A breaker pole's moving contact hangs on a lever that turns 28° on a 2.5 mm axle, and that must open even if the toggle is held at on. From the axle's centre, with the contacts just touching, a 2.5 mm rod 8 mm below carries the live contact arm and pulls with 20 N; a 2 mm steel link pushes 7.5 mm above, and when its latch lets go must run 4.5 mm away from the contact side, 55° downward; the latch's heel rests 3.1 mm to the contact side, and its spring, of 2.3 mm bore, ends 6 mm to the other side and 1.5 mm above, 0.6 mm off the pole's middle plane. Beside the axle there is room from 0.75 to 4.15 mm off that plane, the cabinet reaches 44 °C, and 8,000 are needed a year.

The lever has to push the contact closed, yet let go of its link on a trip. A sloping slot does that: propped by the latch, the link drives the lever; released, it runs down the slot and the lever opens. The slot is 2.1 mm wide and runs 0.3 mm past the working seat, which lets the latch get back under the link.

Glass-filled PBT insulates the link from the live arm. It takes up little moisture, so a 3 mm plate keeps its 0.2 mm gap on each side. All openings run along the axle, and the mould needs no slides.

The axle's hole is 2.7 mm, for free turning. The rod's seat is a hexagon 2.47 mm across flats, which grips it. A side lug with a 1.3 mm square peg holds the latch's spring.

Bending is greatest at the axle, where the plate is 6.2 mm wide less the hole: 20 × 8 × 3.1 / 54.7 = 9 MPa. At least 1.4 mm of wall stays beside the slot.

CAD program (OpenSCAD, mm):

```openscad
// Contact lever.

$fn = 96;

pole_in = 7.7;
rod_d = 2.5;
rod_play = 0.2;
rod_grip = 0.03;
link_seat = [0, 7.5];
arm_pin = [0, -8];
link_d = 2;
slot_angle = -55;
slot_l = 4.5;
slot_reset = 0.3;
arm_t = 1.5;
lever_t = 3;
lever_gap = 0.2;
lever_back = -3.1;
lever_x = arm_t / 2 + lever_gap;
trip_spring_d = 2.7;
trip_spring_l = 7.5;
latch_spring_at = [0.6, 6, -6];
lever_lug_z = latch_spring_at[2] + trip_spring_l;
eps = 0.01;

function xy(p) = [p[0], p[1]];
function unit(v) = v / norm(v);

// The arc of radius r that rounds corner p between its neighbours a and b.
function corner(a, p, b, r) =
    let (
        u = unit(a - p),
        v = unit(b - p),
        half = acos(u * v) / 2,
        centre = p + unit(u + v) * r / sin(half),
        from = p + u * r / tan(half) - centre,
        start = atan2(from[1], from[0]),
        turn = sign(cross(v, u)) * (180 - 2 * half),
        steps = ceil($fn * abs(turn) / 360)
    )
    [for (k = [0 : steps]) centre + r * [cos(start + turn * k / steps), sin(start + turn * k / steps)]];

// A polygon; a third number rounds that corner.
module outline(points) {
    n = len(points);
    polygon([
        for (i = [0 : n - 1])
            each len(points[i]) == 3
                ? corner(xy(points[(i + n - 1) % n]), xy(points[i]), xy(points[(i + 1) % n]), points[i][2])
                : [points[i]]
    ]);
}

// Extrudes a (y, z) profile along X.
module prism(start, end) {
    translate([start, 0, 0])
        rotate([90, 0, 90])
            linear_extrude(end - start)
                children();
}

// Hexagonal: the flats give way to the pressed rod, and the wall is not stretched.
module rod_seat(end, at) {
    prism(0, end)
        translate(at)
            circle(r = (rod_d - rod_grip) / sqrt(3), $fn = 6);
}

module link_slot() {
    r = link_d / 2 + 0.05;
    round_r = r - 0.05;
    prism(0, pole_in)
        translate(link_seat)
            rotate(slot_angle)
                offset(r = round_r)
                    translate([-slot_reset - r + round_r, -r + round_r])
                        square([slot_l + slot_reset + 2 * (r - round_r), 2 * (r - round_r)]);
}

// The link's thrust would drive it down the slot, but the latch props it up.
// Let go, it runs down, and the lever opens whatever the toggle does.
module lever_plate(shoulder) {
    x = latch_spring_at[0];
    y = latch_spring_at[1];
    seat = link_seat[1];
    lug = lever_lug_z;

    difference() {
        union() {
            prism(lever_x, lever_x + lever_t)
                outline(concat(
                    [
                        [lever_back, -11, 2.9],
                        [-lever_back, -11, 2.9],
                        [-lever_back, lug, 0.5],
                        [y + 1.5, lug],
                        [y + 1.5, lug + 1.5]
                    ],
                    shoulder,
                    [[lever_back, seat + 3.2, 2]]
                ));
            prism(x - trip_spring_d / 2, lever_x + eps)
                translate([y, lug + 0.75])
                    square([3, 1.5], center = true);
        }
        link_slot();
        prism(0, pole_in)
            circle(d = rod_d + rod_play);
        rod_seat(pole_in, arm_pin);
    }
}

union() {
    lever_plate([[5.4, lever_lug_z + 1.5, 0.5], [5.1, 4.9, 1], [1, link_seat[1] + 3.2, 2]]);
    translate([latch_spring_at[0] - 1.3 / 2, latch_spring_at[1] - 1.3 / 2, lever_lug_z - 1])
        cube([1.3, 1.3, 1 + eps]);
}
```
